The last gear of a steering servo turns the horn, 90° each way, with up to 0.79 N·m. From the underside of its lower bearing, that bearing (8 mm bore) reaches 3.5 mm and the upper one (6 mm bore) lies from 12 to 15 mm. A 13-tooth pinion (module 0.4, 20°, shifted +0.3) drives it at 10.6 mm centres, from 3.6 to 8.2 mm; above 8.2 mm another wheel passes, and the case wall is 8.5 mm from the axis. The horn's hub starts at 16.6 mm and seats at 19.8 mm, on a 23-tooth spline 5.9 mm across with an M3 screw. From below enters a potentiometer's 3 mm shaft, ending at 6.4 mm, in a 3.8 mm wide plastic coupling with ribs, 4.1 mm across, that are crushed to fit. A 2 mm spring pin, 5.7 mm from the axis, serves as stop. Quantity: 20,000 a year.

Rim, journals, spline and coupling socket share one axis, so they are one piece. Machining the spline and socket on 20,000 bars would be slow. Metal injection moulding forms them, with a plain rim that is hobbed afterwards. The gate is in the shaft's tip and disappears with the screw's drilling.

The centres leave 40 teeth, shifted inwards by 0.3. Tooth force is 0.79 / 0.008 = 99 N, carried on a 4 mm face that stays below the passing wheel.

After hardening, the journals are ground 0.01 mm under the bearings' bores, so the shaft slips in and no fitting force crosses the balls. The socket is a 5.6 × 4 mm slot, which leaves 1.2 mm of wall in the lower journal. A hole through the rim takes the stop pin.

The model, in build123d:

```python
"""Output gear. Gear, journals and spline in one piece. The origin is at its foot, 0.2 mm above the lower bearing's underside; the stop pin lies towards +x.
The heights among the constants count from the underside of the servo's case, 11.5 mm below that of the bearing."""

from math import acos, cos, degrees, pi, radians, sin, tan
from typing import NamedTuple
from build123d import *

class Gear(NamedTuple):
    module: float
    teeth: int
    shift: float
    z: float  # underside of the teeth
    width: float
    bore: float
    backlash: float = 0.02  # by which its teeth are thinned

    @property
    def pitch_r(self):
        return self.module * self.teeth / 2

    @property
    def tip_r(self):
        return self.pitch_r + self.module * (1 + self.shift)

    @property
    def root_r(self):
        return self.tip_r - 2.25 * self.module

    @property
    def top(self):
        return self.z + self.width


COARSE = 0.4
SHIFT = 0.3
PRESSURE_ANGLE = 20
OUTPUT_WHEEL = Gear(COARSE, 40, -SHIFT, 15.3, 4, 0)
END_PLAY = 0.2
EDGE_BREAK = 0.1
LEAD_IN = 0.3
MOUTH_FLARE = 0.15


def polar(centre, radius, angle):
    return centre[0] + radius * cos(radians(angle)), centre[1] + radius * sin(radians(angle))


LOWER_BEARING, LOWER_BEARING_Z = (8, 12, 3.5), 11.5  # MR128: bore, outside, width
UPPER_BEARING, UPPER_BEARING_Z = (6, 10, 3), 23.5  # MR106
LOWER_BEARING_TOP, UPPER_BEARING_TOP = LOWER_BEARING_Z + LOWER_BEARING[2], UPPER_BEARING_Z + UPPER_BEARING[2]
BEARING_SLIP = 0.01
LOWER_SHOULDER_D, SHOULDER_D, SHOULDER_Z = 9.2, 7, UPPER_BEARING_Z - END_PLAY
SHAFT_FOOT = 11.7
SPLINE_TEETH = 23
SPLINE_D = 5.9
SPLINE_ROOT_D = 5.3
SHAFT_TOP, SHAFT_TIP_D, SHAFT_TIP_H = 31.3, 5.2, 0.4
HORN_THREAD, HORN_THREAD_L, HORN_DRILL_D, HORN_DRILL_L = 3, 4.5, 2.5, 6
SOCKET_L, SOCKET_W, SOCKET_TOP = 5.6, 4, 18.3  # takes the potentiometer's coupling, with room for its gate mark
STOP_PIN_D = 2
STOP_PIN_R = 5.7


def teeth_plan(gear):
    """Involute teeth; the first points along +x."""
    alpha = radians(PRESSURE_ANGLE)
    base_r = gear.pitch_r * cos(alpha)
    thickness = gear.module * (pi / 2 + 2 * gear.shift * tan(alpha)) - gear.backlash

    def half_angle(r):
        roll = acos(min(base_r / r, 1))
        return degrees(thickness / (2 * gear.pitch_r) + tan(alpha) - alpha - tan(roll) + roll)

    start_r = max(base_r, gear.root_r)
    radii = [start_r + (gear.tip_r - start_r) * k for k in (0, 0.15, 0.4, 0.7, 1)]
    step = 360 / gear.teeth
    with BuildSketch(mode=Mode.PRIVATE) as plan:
        with BuildLine():
            for k in range(gear.teeth):
                rise, fall = ([polar((0, 0), r, k * step + s * half_angle(r)) for r in radii] for s in (-1, 1))
                foot, heel, next_foot = (polar((0, 0), gear.root_r, n * step + s * half_angle(start_r)) for n, s in ((k, -1), (k, 1), (k + 1, -1)))
                if start_r > gear.root_r:
                    Line(foot, rise[0])
                    Line(fall[0], heel)
                Spline(rise)
                RadiusArc(rise[-1], fall[-1], -gear.tip_r)
                Spline(fall)
                RadiusArc(heel, next_foot, -gear.root_r)
        make_face()
    return plan.sketch


def spline_corners(play=0.0):
    """The serration's outline: straight flanks, with a land at tip and root."""
    step = 360 / SPLINE_TEETH
    tooth = ((SPLINE_ROOT_D, -0.4), (SPLINE_D, -0.1), (SPLINE_D, 0.1), (SPLINE_ROOT_D, 0.4))
    return [polar((0, 0), d / 2 + play, (k + part) * step) for k in range(SPLINE_TEETH) for d, part in tooth]


def half_section(corners, base=0.0):
    """Half of a round piece's section, from (diameter, height) corners; base is the height of its origin."""
    with BuildSketch(Plane.XZ, mode=Mode.PRIVATE) as half:
        with BuildLine():
            Polyline([(d / 2, z - base) for d, z in corners], close=True)
        make_face()
    return half.sketch


LOWER_JOURNAL_D, JOURNAL_D, JOURNAL_TOP = LOWER_BEARING[0] - BEARING_SLIP, UPPER_BEARING[0] - BEARING_SLIP, UPPER_BEARING_TOP + 0.5


def output_shaft(rim, stock=0.0):
    """Journals, spline and socket, with a rim of the given plan; stock is what is left a side for grinding the journals."""
    lower, upper, gear = LOWER_JOURNAL_D + 2 * stock, JOURNAL_D + 2 * stock, OUTPUT_WHEEL
    outline = [
        (0, SHAFT_TOP),
        (SHAFT_TIP_D, SHAFT_TOP),
        (SHAFT_TIP_D, JOURNAL_TOP),
        (SPLINE_D, JOURNAL_TOP),
        (upper, JOURNAL_TOP - LEAD_IN),
        (upper, SHOULDER_Z),
        (SHOULDER_D, SHOULDER_Z),
        (SHOULDER_D, gear.z),
        (LOWER_SHOULDER_D, gear.z),
        (LOWER_SHOULDER_D, LOWER_BEARING_TOP),
        (lower, LOWER_BEARING_TOP),
        (lower, SHAFT_FOOT + LEAD_IN),
        (LOWER_JOURNAL_D - 2 * MOUTH_FLARE, SHAFT_FOOT),
        (0, SHAFT_FOOT),
    ]
    with BuildPart() as shaft:
        revolve(half_section(outline, SHAFT_FOOT), Axis.Z)
        extrude(Pos(0, 0, gear.z - SHAFT_FOOT) * rim, gear.width, dir=(0, 0, 1))
        with BuildSketch(Plane.XY.offset(JOURNAL_TOP - SHAFT_FOOT)):
            Polygon(*spline_corners(), align=None)
        extrude(amount=SHAFT_TOP - SHAFT_TIP_H - JOURNAL_TOP)
        with BuildSketch():
            SlotOverall(SOCKET_L, SOCKET_W)
        extrude(amount=SOCKET_TOP - SHAFT_FOOT, mode=Mode.SUBTRACT)
        chamfer(shaft.faces().sort_by(Axis.Z)[0].inner_wires()[0].edges(), 2 * EDGE_BREAK)
    return shaft.part


with BuildPart() as part:
    add(output_shaft(teeth_plan(OUTPUT_WHEEL)))
    with Locations((STOP_PIN_R, 0, OUTPUT_WHEEL.top - SHAFT_FOOT)):
        Hole(STOP_PIN_D / 2)
    with Locations((0, 0, SHAFT_TOP - SHAFT_FOOT)):
        Hole(HORN_THREAD / 2, HORN_THREAD_L)
        Hole(HORN_DRILL_D / 2, HORN_DRILL_L)

result = part.part
```
